The left elbow of a small robot is posed by hand and stays where it is put. This is its fixed half, at the lower end of three arm bars.

Measured from the elbow axis; "out" counts from the shoulder horn's face.

- Two 7 mm rods, 16.3 mm out, end 8 mm above the axis at 3 mm behind it, and 4.5 mm above at 13 mm behind. A 6 mm strut, 22 mm out, ends 8 mm above at 8 mm behind. A 2 mm pin, 14 mm long, crosses each rod 3 mm above its end and goes in from outside.
- The forearm turns on a hub of 7.5 mm radius with a web spanning 60 degrees to each side of its length. Their inner face lies 22.3 mm out. A 9.2 mm spigot reaches in to 20.6 mm and bears on a 0.5 mm nylon washer.
- An M3 screw on the axis clamps the joint from outside; its tip ends 13.1 mm out.
- Travel: straight to 90 degrees forward, with firm ends.
- A fall puts 100 N sideways on the fist, 43.5 mm from the axis.
- 100 sets a year.

A fall bends this joint sideways by 100 × 0.0435 = 4.4 N m, so neither half should be thin. I let the forearm into the elbow instead of laying it alongside. The body is 15.5 mm thick, and up to 11 mm of that remains behind the recess. It is sintered PA12; I estimate that it breaks near 265 N at the fist, which needs a test.

The recess is a sector of 210 degrees round a 7.8 mm radius. The forearm's web fills 120 of them, so 90 are left for travel and the flanks are the stops.

A 9.6 mm pocket takes spigot and washer. A slot open at the back takes a lock nut, which keeps the friction setting as the joint turns.

The top face slants down toward the back. Measured along their axes, the sockets are about 8 to 11 mm deep, with a low collar round each rod. That is shallow, so besides glue each rod gets its pin, in a blind 2.2 mm hole from the outer face.

CAD program (FreeCAD, mm):

```python
"""Left elbow."""

import math
import FreeCAD as App
import Part
from FreeCAD import Vector

X = Vector(1, 0, 0)
Z = Vector(0, 0, 1)
LEAD_IN = 0.4
RANGE = {
    "waist": (-60, 60), "hip yaw": (-35, 35), "hip roll": (-10, 30), "hip pitch": (-30, 90), "knee": (0, 100),
    "ankle pitch": (-45, 45), "ankle roll": (-25, 12), "shoulder pitch": (-90, 90), "elbow": (0, 90),
}
M3_CLEAR = 3.4
ROD_D = 7
STRUT_D = 6
ROD_L = 52
GLUE_GAP = 0.2
RODS, STRUT = ((16.3, -5, -9.5), (16.3, 5, -13)), (22, 0, -9.5)
DOWEL_X = 12
DOWEL_FROM_END = 3
DOWEL_HOLE = 2.2
ELBOW_AT, ELBOW_X, ELBOW_R, ELBOW_EDGE = (0, -8, -69.5), (11, 26.5), 10, 1.5
ELBOW_TOP, ELBOW_HEEL = ((18.5, 9.5), (-2, 22)), (18.5, 3.5)  # its slanted face and its back corner, as (y, z) from the axis
ELBOW_FACET, COLLAR_W, COLLAR_H = (0, 5), 1.1, 0.8  # where its inner face starts to taper and by how much; the collar round each rod
LAP_X, LAP_GAP, LAP_HUB_R, WEB_HALF = 22, 0.3, 7.5, 60
SPIGOT_D, SPIGOT_END, WASHER_T = 9.2, 20.6, 0.5
ELBOW_NUT_X = (13.6, 17.6)


def block(x, y, z):
    return Part.makeBox(abs(x[1] - x[0]), abs(y[1] - y[0]), abs(z[1] - z[0]), Vector(min(x), min(y), min(z)))


def both(half):
    return -half, half


def bore(shape, at, along, d, depth, lead_in=0.0):
    shape = shape.cut(Part.makeCylinder(d / 2, depth, Vector(*at), along))
    if lead_in:
        shape = shape.cut(Part.makeCone(d / 2 + lead_in, d / 2, lead_in, Vector(*at), along))
    return shape


def turned(point, degrees, about=(0, 0)):
    c, s = math.cos(math.radians(degrees)), math.sin(math.radians(degrees))
    return about[0] + point[0] * c - point[1] * s, about[1] + point[0] * s + point[1] * c


def tangent(point, radius, way):
    """Where a line from the point touches the circle about the origin; way is 1 counter-clockwise of the point."""
    return turned((radius, 0), math.degrees(math.atan2(point[1], point[0]) + way * math.acos(radius / math.hypot(*point))))


ARM_BARS = [(ROD_D, RODS[0]), (ROD_D, RODS[1]), (STRUT_D, STRUT)]


def dowel_heights(top):
    return top - DOWEL_FROM_END, top - ROD_L + DOWEL_FROM_END


def lap(hub_r, first, last):
    """In side view: a hub on the elbow's axis, and a fan from it between two angles forward of straight down."""
    reach = 2 * ELBOW_R
    depth = ELBOW_X[1] - LAP_X
    centre = Vector(LAP_X, 0, 0)
    start, middle, end = [
        Vector(LAP_X, *turned((reach, 0), angle)) for angle in (270 - last, 270 - (first + last) / 2, 270 - first)
    ]
    rim = Part.Arc(start, middle, end).toShape()
    sides = Part.makePolygon([end, centre, start])
    fan = Part.Face(Part.Wire([rim] + sides.Edges)).extrude(X * depth)
    hub = Part.makeCylinder(hub_r, depth, centre, X)
    return fan.fuse(hub).removeSplitter()


def make_left_elbow():
    (x0, x1), (_, y, z) = ELBOW_X, ELBOW_AT
    back, front = ELBOW_TOP
    slant = math.degrees(math.atan2(front[1] - back[1], back[0] - front[0]))
    cos_slant = math.cos(math.radians(slant))
    face_at = Vector(0, *back)
    normal = Vector(0, *turned((0, 1), -slant))
    down_slope = Vector(0, *turned((1, 0), -slant))
    under, crook = tangent(ELBOW_HEEL, ELBOW_R, -1), tangent(front, ELBOW_R, 1)

    sides = Part.makePolygon([Vector(x0, *p) for p in (under, ELBOW_HEEL, back, front, crook)])
    round_end = Part.Arc(Vector(x0, *crook), Vector(x0, *turned((0, -ELBOW_R), -slant)), Vector(x0, *under)).toShape()
    elbow = Part.Face(Part.Wire(sides.Edges + [round_end])).extrude(X * (x1 - x0))

    heel = Vector((x0 + x1) / 2, *ELBOW_HEEL)
    elbow = elbow.makeFillet(2 * ELBOW_EDGE, [e for e in elbow.Edges if e.CenterOfMass.distanceToPoint(heel) < 1e-3])
    top_edges = [e for e in elbow.Edges if all(abs((v.Point - face_at).dot(normal)) < 1e-3 for v in e.Vertexes)]
    elbow = elbow.makeFillet(ELBOW_EDGE, top_edges)

    start, taper = ELBOW_FACET
    corners = [(x0, start), (x0, -ELBOW_R - 1), (x0 + taper, -ELBOW_R - 1), (x0, start)]
    facet = Part.makePolygon([X * u + normal * v - down_slope * (2 * ELBOW_R) for u, v in corners])
    elbow = elbow.cut(Part.Face(facet).extrude(down_slope * (4 * ELBOW_R)))

    for u, v, _ in RODS:  # the collars are ellipses, as the rods enter at a slant
        centre = face_at + X * u + down_slope * ((v - y - back[0]) / cos_slant)
        radius = ROD_D / 2 + COLLAR_W
        ellipse = Part.Ellipse(centre + down_slope * (radius / cos_slant), centre - X * radius, centre)
        collar = Part.Face(Part.Wire([ellipse.toShape()]))
        elbow = elbow.fuse([collar.extrude(Z * COLLAR_H), collar.extrude(Z * -COLLAR_H)]).removeSplitter()

    for d, (u, v, top) in ARM_BARS:
        elbow = bore(elbow, (u, v - y, top - ROD_L - z), Z, d + GLUE_GAP, ROD_L)
    for _, v, top in RODS:
        elbow = bore(elbow, (DOWEL_X, v - y, dowel_heights(top)[1] - z), X, DOWEL_HOLE, x1 - DOWEL_X)

    elbow = elbow.cut(lap(LAP_HUB_R + LAP_GAP, RANGE["elbow"][0] - WEB_HALF, RANGE["elbow"][1] + WEB_HALF))
    elbow = bore(elbow, (LAP_X, 0, 0), X * -1, SPIGOT_D + 0.4, LAP_X - SPIGOT_END + WASHER_T, LEAD_IN)
    elbow = bore(elbow, (LAP_X, 0, 0), X * -1, M3_CLEAR, LAP_X - ELBOW_NUT_X[0] + 1.1)
    elbow = elbow.cut(block((ELBOW_NUT_X[0] - 0.4, ELBOW_NUT_X[1]), (-3.4, ELBOW_HEEL[0]), both(2.9)))  # nut trap, open at the back
    return elbow


result = make_left_elbow()
Part.show(result)
```
